- One of two side plates, 80 mm apart, that carry the rear of a track suspension.
- Datum: bogie pivot; y rearward, z up, mm.
- Pins, 11.95 diameter, flat 5 from the axis facing rearward: (0, 0), (155.9, 81.6).
- Axles, 12 diameter: (−29, 148), (415, −58).
- Hull mounts, spigots 14 x 4.5 long, clamped by washers: (−61, 2), (57, 15), (59, 80), (187, 16).
- M8 cross posts: (−115, 40), (−111, 10), (23, 79), (149, −4), (232, 107), (287, −46), (238.8, 23.8).
- Idler axle (294, 137) slides at 64 degrees above y, 25 back and 30 out. Its tongue is 18 high, from 28 behind to 17 ahead of the axle. A heel on the upper back edge, 8 long and 3 high, must stop it at 30.
- Track lugs pass 46 ahead of the idler axle.
- Rear axle load: 1.5 kN per pair of plates.
- Mud, spray; 480 a year.

Everything here lies in one plane, so a flat plate cut by laser does it. I take 5 mm 6061-T6: thicker than the 4.5 mm spigots, so the washers clamp the plate and not the spigot.

The rear axle hangs 228 mm behind the last mount. Below the idler's fork, where it is 79 mm high, one plate sees about 750 × 0.2 = 150 N m, some 30 MPa, which leaves room for shocks.

The idler runs in a fork 18.3 mm wide. At full travel the tongue's nose stands 47 mm out, where the lugs pass, so a closed slot has no room for its end. I leave the fork open. A relief in the upper prong lets the heel travel, and ends in a hook 10 mm ahead of the axle's place, which stops it at 30 mm with 20 mm of tongue still held.

The pin holes are D-shaped against turning. Eight louvres and six windows are cut in the same pass.

The part in FreeCAD (millimetres):

```python
"""Rear plate. Sketch x is the brief's y (rearward), sketch y its z (up); the bogie pivot, the brief's datum, lies at (503, 182)."""

from math import cos, radians, sin, tan
import FreeCAD as App
import Part
from FreeCAD import Vector


def polar(length, angle, start=(0, 0)):
    return (start[0] + length * cos(radians(angle)), start[1] + length * sin(radians(angle)))


CLEARANCE = {3: 3.4, 4: 4.5, 5: 5.5, 6: 6.6, 8: 8.5, 10: 11}
BELT_T = 10
TREAD_H = 14
GROUND_RUN = TREAD_H + BELT_T
WHEEL_D = {"Road": 125, "Bogie": 100, "Rear": 200}
AXLE_D = 12
REAR_WHEEL = (918, GROUND_RUN + WHEEL_D["Rear"] / 2)
TOP_ROLLER, IDLER = (474, 330), (797, 319)
PLATE_T = 5
PIN_D = 12
PIN_FLAT = 5
PIN_PLAY = 0.1
MOUNT_SPIGOT = (14, PLATE_T - 0.5)
BOGIE_PIVOTS = [(194, 182), (503, 182)]
BOGIE_EYE = (53, -60)
BOGIE_DAMPER_L = 175
BOGIE_DAMPER_ANGLE = 54
BOGIE_TOPS = [polar(BOGIE_DAMPER_L, BOGIE_DAMPER_ANGLE, (y + BOGIE_EYE[0], z + BOGIE_EYE[1])) for y, z in BOGIE_PIVOTS]
MOUNTS = {"Front": [(158, 184), (178, 250), (250, 196)], "Rear": [(442, 184), (560, 197), (562, 262), (690, 198)]}  # bolted through to the hull
POSTS = {"Front": [(2, 246), (356, 313)], "Rear": [(388, 222), (392, 192), (526, 261), (652, 178), (735, 289), (790, 136)]}
JACK_ANGLE = 64
JACK_REACH = 126
JACK_TRAVEL = 25
FORK_ROOT = -64
FORK_TIP = 22
JACK_POST = polar(-JACK_REACH, JACK_ANGLE, IDLER)
CARRIAGE = (-28, 17)
TONGUE_H = 18
IDLER_STOP = 30
HEEL_L = 8
HEEL_H = 3


def outline(corners, radius=0):
    """A face through corners (u, v) or (u, v, radius of the corner)."""
    points = [Vector(c[0], c[1], 0) for c in corners]
    ends, arcs = [], []
    for k, corner in enumerate(corners):
        r, here = corner[2] if len(corner) > 2 else radius, points[k]
        back = (points[k - 1] - here).normalize()
        ahead = (points[(k + 1) % len(points)] - here).normalize()
        half = back.getAngle(ahead) / 2
        start, end = here + back * (r / tan(half)), here + ahead * (r / tan(half))
        ends.append((start, end))
        if r:
            middle = here + (back + ahead).normalize() * (r / sin(half) - r)
            arcs.append(Part.Arc(start, middle, end).toShape())
        else:
            arcs.append(None)
    edges = []
    for k, arc in enumerate(arcs):
        if arc:
            edges.append(arc)
        edges.append(Part.LineSegment(ends[k][1], ends[(k + 1) % len(ends)][0]).toShape())
    return Part.Face(Part.Wire(edges))


def holes(points, d):
    return [Part.makeCylinder(d / 2, PLATE_T, Vector(x, y, 0)) for x, y in points]


AXLE_HOLE = AXLE_D + 0.3


def slanted_slot(y, low, high, width, lean):
    return outline([(y, low), (y + width, low), (y + width + lean, high), (y + lean, high)], min(2.5, width / 3))


def pin_holes(points):
    """Each takes a pin's end, with its flat toward the rear."""
    hole = Part.makeCylinder(PIN_D / 2 + PIN_PLAY, PLATE_T)
    hole = hole.cut(Part.makeBox(PIN_D, PIN_D, PLATE_T, Vector(PIN_FLAT + PIN_PLAY, -PIN_D / 2, 0)))
    return [hole.translated(Vector(x, y, 0)) for x, y in points]


along = lambda s, up: polar(up, JACK_ANGLE + 90, polar(s, JACK_ANGLE, IDLER))


def fork_slot(start, length, low, high, radius):
    """A rounded rectangle in the jack's direction."""
    end = start + length
    return outline([along(start, low), along(end, low), along(end, high), along(start, high)], radius)


(ty, tz), (ry, rz) = TOP_ROLLER, REAR_WHEEL
thickness = Vector(0, 0, PLATE_T)
plate = outline([(346, 166, 12), (640, 166, 60), (728, 150, 10), (750, 122, 12), (ry + 4, rz - 24, 18), (ry + 28, rz, 20), (ry + 8, rz + 24, 18), (836, 192, 40),
                 (722, 230, 14), (714, 258, 14), (*along(FORK_ROOT, 16), 20), (*along(FORK_ROOT, -22), 10), (*along(FORK_TIP, -22), 5), (*along(FORK_TIP, 22), 5), (724, 305, 40),
                 (646, 282, 14), (622, 266, 20), (502, 302, 40),
                 (ty + 10, tz + 20, 16), (ty - 24, tz + 16, 16), (452, 246, 12), (380, 246, 12)]).extrude(thickness)

openings = [slanted_slot(418 + 19 * k, 211, 238, 6, 22) for k in range(8)]  # louvres
for window in ([(472, 302), (472, 266), (514, 266)], [(596, 192), (616, 192), (638, 232), (624, 240)], [(662, 246), (676, 220), (706, 238)],
               [(712, 168), (748, 164), (748, 192)], [(762, 158), (822, 164), (776, 190)], [(682, 264), (696, 262), (716, 284)]):
    openings.append(outline(window, 2.5))
# the idler slides in this fork; it is open, so that no end of it stands in the lugs' way
slot_start = CARRIAGE[0] - JACK_TRAVEL
openings.append(fork_slot(slot_start, JACK_REACH, -(TONGUE_H + 0.3) / 2, (TONGUE_H + 0.3) / 2, 1))
# the heel's way in the upper prong, which ends in the hook; the track presses the tongue on the lower one
openings.append(fork_slot(slot_start, JACK_TRAVEL + HEEL_L + IDLER_STOP, 0, TONGUE_H / 2 + HEEL_H + 0.5, 0.5))

cutters = [opening.extrude(thickness) for opening in openings]
cutters += pin_holes([BOGIE_PIVOTS[1], BOGIE_TOPS[1]])
cutters += holes([JACK_POST, *POSTS["Rear"]], CLEARANCE[8])
cutters += holes(MOUNTS["Rear"], MOUNT_SPIGOT[0] + 0.2)
cutters += holes([TOP_ROLLER, REAR_WHEEL], AXLE_HOLE)
for cutter in cutters:
    plate = plate.cut(cutter)

result = plate.removeSplitter()
Part.show(result)
```
